This piece ties two frame walls together behind a robot's horizontal slide, carries the rear of its rail beams and stops the slide's rearward overrun. Heights are from the beams' underside, widths from the mid-plane.
- Walls: inner faces at ±170 mm.
- Beams: they rest on it from ±115 to ±170, with up to 7 kN each; their inner faces are 26 mm high.
- Four buffers, 30 mm across, M8 studs 12 mm long, at ±99, heights 12 and 45. Together they take 14 kN.
- A link 160 mm wide swings through the middle: keep ±82 free above height -90.
- A belt runs underneath, its top at -179.
- The slide's saddle passes over the plate at height 62, and its guide blocks run along the beams, outside ±116.
- A cable bracket with two M6 screws at -40 and -60, height -147.
- Indoors, dusty; 200 a year.

The swinging link leaves a U as the only shape: a bar across the bottom and an arm up each side. The opening is 168 mm wide and goes down to -99, with 12 mm radii at its lower corners. The bottom edge at -165 stays 14 mm above the belt.

Each arm has a step at height 0 where a beam rests. Inside the beam it goes on up as a horn, 30.9 mm wide, just enough to back a 30 mm buffer. Its top at 59 stays 3 mm under the saddle, though the upper buffer's rim reaches 60; its outer edge stays 1.1 mm from the guide blocks. The horn is welded along the beam's inner face, so only its top 33 mm stands free. This weld goes on the plate's rear face only: in front, the lower buffer comes within 1 mm of the beam. The upper buffer pushes with 3.5 kN, 19 mm above the beam: 66 N m on 30.9 × 15 mm makes 57 MPa. Even if the weld to the beam gave no help, the two buffers' 200 N m at height 0 would make 172 MPa, under the steel's 235. So 15 mm of S235 is enough, and it takes the 12 mm studs in full.

The plate's outline is laser-cut. The holes are drilled, 6.8 mm for M8 and 5 mm for M6, and tapped: they are too narrow for the laser in 15 mm plate. It needs no other machining.

The model, in FreeCAD:

```python
"""Cross plate. Open in the middle for the swinging link.

x is the width from the mid-plane; y is the height above the floor, with the beams' underside at y = 1469.
"""

import FreeCAD as App
import Part
from FreeCAD import Vector

SMALL_BUFFER_STUD = 8
SEAM_GAP = 0.1
WALL_Y = 170
SHELF_Z = 1304
CROSS_T = 15
CROSS_TOP = 1528
CROSS_BAR_TOP = 1370
CROSS_GAP = 84
BEAM_Y = 115
BEAM_Z = 1469
REAR_BUFFER_Y = 99
REAR_BUFFER_Z = (1481, 1514)


def drill(shape, places, d, depth):
    return shape.cut([Part.makeCylinder(d / 2, depth, p - Vector(0, 0, depth)) for p in places])


def both_sides(half):
    """Points of an outline that is symmetric about x = 0."""
    return half + [(-x, y) for x, y in reversed(half)]


CROSS_SIDE = [(WALL_Y, SHELF_Z), (WALL_Y, BEAM_Z), (BEAM_Y - SEAM_GAP, BEAM_Z), (BEAM_Y - SEAM_GAP, CROSS_TOP)]
REAR_BUFFERS = [Vector(i * REAR_BUFFER_Y, z, CROSS_T) for i in (-1, 1) for z in REAR_BUFFER_Z]
CABLE_ARM_Z, CABLE_ARM_SCREWS = 1322, (-40, -60)

points = [Vector(x, y, 0) for x, y in both_sides(CROSS_SIDE + [(CROSS_GAP, CROSS_TOP), (CROSS_GAP, CROSS_BAR_TOP)])]
section = Part.Face(Part.makePolygon(points + points[:1]))
plate = section.extrude(Vector(0, 0, CROSS_T))
corners = [
    e for e in plate.Edges
    if abs(e.CenterOfMass.y - CROSS_BAR_TOP) < 1e-6 and abs(e.Length - CROSS_T) < 1e-6
]
plate = plate.makeFillet(12, corners)
plate = drill(plate, REAR_BUFFERS, SMALL_BUFFER_STUD, CROSS_T)
plate = drill(plate, [Vector(y, CABLE_ARM_Z, CROSS_T) for y in CABLE_ARM_SCREWS], 6, CROSS_T)

result = plate
Part.show(result)
```
